This cap closes the front of a small brushless screw actuator, holds its thrust bearing and bolts it to a stage. We need 5,000 a year. Heights run rearward from the mounting face, z = 0.

- Stage: NEMA 17, 42 mm frame; four M3 on a 31 mm square, reaching 4 mm in; pilot 22 (0 to -0.05), 2 high.
- Four M3 tie screws come from behind on the same square, tips at z = 4.5.
- Bearing: 16 across, z 1.7 to 6.7, shields within 14; an M18 × 0.75 ring, 3 long, locks it from behind.
- A 10 mm shaft collar turns at z 0.5 to 1.7; a 6.35 mm screw leaves through the front.
- Stator: face at z = 11.5, 42 square, corners on a 49.5 circle. Its rotor gap is only 0.5, so it must be true to the bearing.
- Winding: radius 12.2 to 18.8, forward to z = 5.9.
- Bearing load: 170 N forward, 50 N rearward.

Bearing, stator and stage must share one axis, but most of the shape is only a shell. I die-cast it in A380 and turn the seats and the face.

Four corner lips reach 2 mm over the stator at 49.55, 0.05 over its size. They are turned in one chucking with the bearing pocket, which protects the 0.5 gap.

The bearing's outer ring lands on a shoulder between 14 and 16 across; 170 N there is under 5 MPa. The pocket ends at z = 5.9, so the bearing stands 0.8 proud and the lock ring presses on it, not on the cap. A 14 mm recess clears shields and collar. The front hole is 9, smaller than the collar.

The M3 threads run right through and serve stage and tie screws from opposite ends. A central boss of 11.3 radius stays inside the winding, over a 3 mm floor. Outer walls have 1° of draft, cores 3°.

CAD program (OpenSCAD, mm):

```openscad
// Front cap.

$fn = 144;

FRAME = 42;
HOLE_SQUARE = 31;
HOLE_SINK = 3.5;
PILOT_D = 21.98;  // 22, 0 to -0.05
PILOT_H = 2;
PILOT_EDGE = 0.2;
CAP_D = 53;  // across the round corners
STACK_D = 49.5;
FRONT_L = 11.5;
LIP = 2;  // the cap's corners reach over the stack and centre it
SEAT_D = STACK_D + 0.05;  // inside the lips
SHAFT_HOLE = 9;
CAP_FLOOR = 3;
CAP_ROOM_R = 19.2;
CAP_POCKET_R = 2.2;  // pockets beside the corner posts
CAP_DRAFT = 1;
CORE_DRAFT = 3;
EDGE = 0.3;  // lead-in chamfers
TIE_D = 3;
BEARING_D = 16;
BEARING_W = 5;
FRONT_BEARING_Z = 1.7;
SHIELD_D = 14;  // a recess in the cap clears the shield and the shaft's collar
RECESS_Z = 0;
FRONT_BOSS_R = 11.3;
LOCK_D = 18;
LOCK_L = 3;
LOCK_RELIEF = 1.2;
LOCK_RELIEF_D = 18.2;
POST_R = 19.4;
POST_ANGLE = 30;  // the pockets lie 30° either side of the x and y axes
LOCK_Z = FRONT_BEARING_Z + BEARING_W;
RELIEF_Z = LOCK_Z - 0.8;  // the bearing stands proud of its pocket, so that the lock ring clamps it
FRONT_BOSS_H = LOCK_Z + LOCK_L;
eps = 0.01;

// The arc that rounds corner p between its neighbours a and b.
function fillet(a, p, b, r, steps = 8) =
    let (u = (a - p) / norm(a - p),
         v = (b - p) / norm(b - p),
         half = acos(u * v) / 2,
         centre = p + (u + v) / norm(u + v) * r / sin(half),
         from = p + u * r / tan(half) - centre,
         to = p + v * r / tan(half) - centre,
         sweep = 180 - 2 * half)
    [for (i = [0 : steps])
        centre + (from * sin(sweep * (1 - i / steps)) + to * sin(sweep * i / steps)) / sin(sweep)];

// The solid of revolution of an (r, z) outline.
module turned(points) {
    rotate_extrude() polygon(points);
}

module cap_envelope(length) {
    height = length + LIP;
    narrowing = height * tan(CAP_DRAFT);
    intersection() {
        translate([0, 0, height])
            mirror([0, 0, 1])
                linear_extrude(height, scale = 1 - 2 * narrowing / FRAME)
                    square(FRAME, center = true);
        cylinder(r1 = CAP_D / 2 - narrowing, r2 = CAP_D / 2, h = height);
    }
}

// The room around the central boss.
module cap_room(length, boss_r, boss_h) {
    top = length + eps;
    lean = tan(CORE_DRAFT);
    boss_top = [boss_r, boss_h];
    boss_foot = [boss_r + (boss_h - CAP_FLOOR) * lean, CAP_FLOOR];
    wall_foot = [CAP_ROOM_R - (length - CAP_FLOOR) * lean, CAP_FLOOR];
    wall_top = [CAP_ROOM_R + eps * lean, top];
    turned(concat(
        [[0, boss_h], boss_top],
        fillet(boss_top, boss_foot, wall_foot, 1),
        fillet(boss_foot, wall_foot, wall_top, 1.5),
        [wall_top, [0, top]]
    ));
}

module cap_pocket(length) {
    top = length + eps;
    lean = tan(CORE_DRAFT);
    middle = [0, CAP_FLOOR + 1];
    foot = [CAP_POCKET_R - (length - CAP_FLOOR - 1) * lean, CAP_FLOOR + 1];
    rim = [CAP_POCKET_R + eps * lean, top];
    turned(concat([middle], fillet(middle, foot, rim, 1), [rim, [0, top]]), $fn = 48);
}

// Turned in one chucking with the bearing pocket.
module stack_seat(length) {
    r = SEAT_D / 2;
    top = length + LIP;
    turned([[0, length], [r, length], [r, top - EDGE], [r + EDGE, top],
            [r + EDGE, top + eps], [0, top + eps]]);
}

module front_pilot() {
    pilot = PILOT_D / 2;
    turned([[0, -PILOT_H], [pilot - PILOT_EDGE, -PILOT_H], [pilot, PILOT_EDGE - PILOT_H],
            [pilot, eps], [0, eps]]);
}

// bearing pocket, 16 H7, and the lock ring's thread, M18 x 0.75
module bearing_pocket() {
    hole = SHAFT_HOLE / 2;
    seat = BEARING_D / 2;
    relief = RELIEF_Z;
    turned([
        [0, -PILOT_H - eps], [hole, -PILOT_H - eps],
        [hole, RECESS_Z], [SHIELD_D / 2, RECESS_Z],
        [SHIELD_D / 2, FRONT_BEARING_Z], [seat, FRONT_BEARING_Z],
        [seat, relief - EDGE], [seat + EDGE, relief],
        [LOCK_RELIEF_D / 2, relief], [LOCK_RELIEF_D / 2, relief + LOCK_RELIEF],
        [LOCK_D / 2, relief + LOCK_RELIEF], [LOCK_D / 2, FRONT_BOSS_H + eps],
        [0, FRONT_BOSS_H + eps]
    ]);
}

// M3 right through: mounting screws from the front, tie screws from behind
module tie_hole() {
    translate([0, 0, -eps]) {
        cylinder(d = TIE_D, h = FRONT_L + 2 * eps);
        cylinder(r1 = HOLE_SINK / 2 + eps, r2 = 0, h = HOLE_SINK / 2 + eps);
    }
}

difference() {
    union() {
        cap_envelope(FRONT_L);
        front_pilot();
    }
    cap_room(FRONT_L, FRONT_BOSS_R, FRONT_BOSS_H);
    for (quarter = [0 : 90 : 270], side = [-1, 1])
        rotate(quarter + side * POST_ANGLE)
            translate([POST_R, 0, 0])
                cap_pocket(FRONT_L);
    stack_seat(FRONT_L);
    bearing_pocket();
    for (x = [-1, 1], y = [-1, 1])
        translate([x * HOLE_SQUARE / 2, y * HOLE_SQUARE / 2, 0])
            tie_hole();
}
```
